On a pipe-turning headstock, a gap 130 mm long between a rounded housing cover and the motor's hood leaves the gearbox open to sparks from above. The hood's outer section, at heights over the floor, is 324 mm wide up to z = 1,078, then slopes in to 174 mm at z = 1,153, and the new part should carry this line on. Below it stand two side plates with outer faces 320 mm apart and tops at z = 1,070; round collars of 104 mm, centred at z = 1,000, stick out of them in the gap. The gearbox reaches z = 1,095 and is drawn out to the rear, and 20 parts are made a year.

Only sparks and dust have to be kept out, so 2 mm S235 is enough, laser cut, given four folds and painted. The section follows the hood: a flat top, two slopes at 45 degrees and a short lip down each side.

The lips are 320 mm apart inside, which leaves no play on the side plates. The thin sheet is easily sprung open by hand to go over them, and then lies against them for the weld. They end at z = 1,055. That gives 15 mm of overlap for the weld and leaves 3 mm above the collars, which reach z = 1,052. A deeper lip would need a cut-out round each collar.

The piece is 129 mm long. The last millimetre is a gap to the hood, which has to come off for service while this cover stays. The gearbox still comes out to the rear, as the top's underside is 56 mm above it.

At the front, the rounded housing cover is only 312 mm wide where it stands on the side plates. With the lips 320 mm apart, the plain butt joint would leave a slit 4 mm wide and 12 mm high at each side, and let sparks in. Both slits are therefore filled with weld when the cover is welded on, before painting. The weld is built up in short tacks from the side plate's top, as one long bead would burn the 2 mm sheet away.

The model, in build123d:

```python
"""Gearbox cover. Carries the motor hood's line on to the rounded housing cover, above the side plates' collars."""

from build123d import *

def flip_x(points): return [(-a, b) for a, b in points]


def both_sides(half): return [*half, *flip_x(half)[::-1]]


HOOD_T = 2
HOUSING_HALF = 160
HOUSING_Y = (-570, -90)
HOUSING_Z = (850, 1140)
GUARD_Y = (-400, -260)
RIGHT = (1, 0, 0)
FORE = (0, -1, 0)
BEND_RADIUS = 1.5  # inside, times the thickness


def front(y): return Plane((0, y, 0), RIGHT, FORE)


def folded(plane, points, t, radius=None):
    """The section of a sheet of thickness t, folded along the points; the metal lies to their left."""
    line, r = [Vector(p) for p in points], radius or BEND_RADIUS * t
    ways = [(b - a).normalized() for a, b in zip(line, line[1:])]
    sides = [Vector(-w.Y, w.X) for w in ways]
    other = [p + (m + n) * (t / (1 + m.dot(n))) for p, m, n in zip(line, [sides[0], *sides], [*sides, sides[-1]])]
    with BuildSketch(plane) as sketch:
        Polygon(*[(p.X, p.Y) for p in line + other[::-1]], align=None)
        for k in range(1, len(line) - 1):
            outer, inner = (line[k], other[k]) if ways[k - 1].cross(ways[k]).Z > 0 else (other[k], line[k])
            fillet(sketch.vertices().sort_by_distance(outer)[0], r + t)
            fillet(sketch.vertices().sort_by_distance(inner)[0], r)
    return sketch.sketch


# at the front, the slit of 4 x 12 at each side of the rounded housing cover is filled with weld
x, z = HOUSING_HALF + HOOD_T, HOUSING_Z[1] - 62
with BuildPart() as p:
    extrude(folded(front(GUARD_Y[0]), both_sides([(x, z - 23), (x, z), (x - 75, z + 75)]), HOOD_T), GUARD_Y[0] - HOUSING_Y[0] - 41)

result = p.part
```
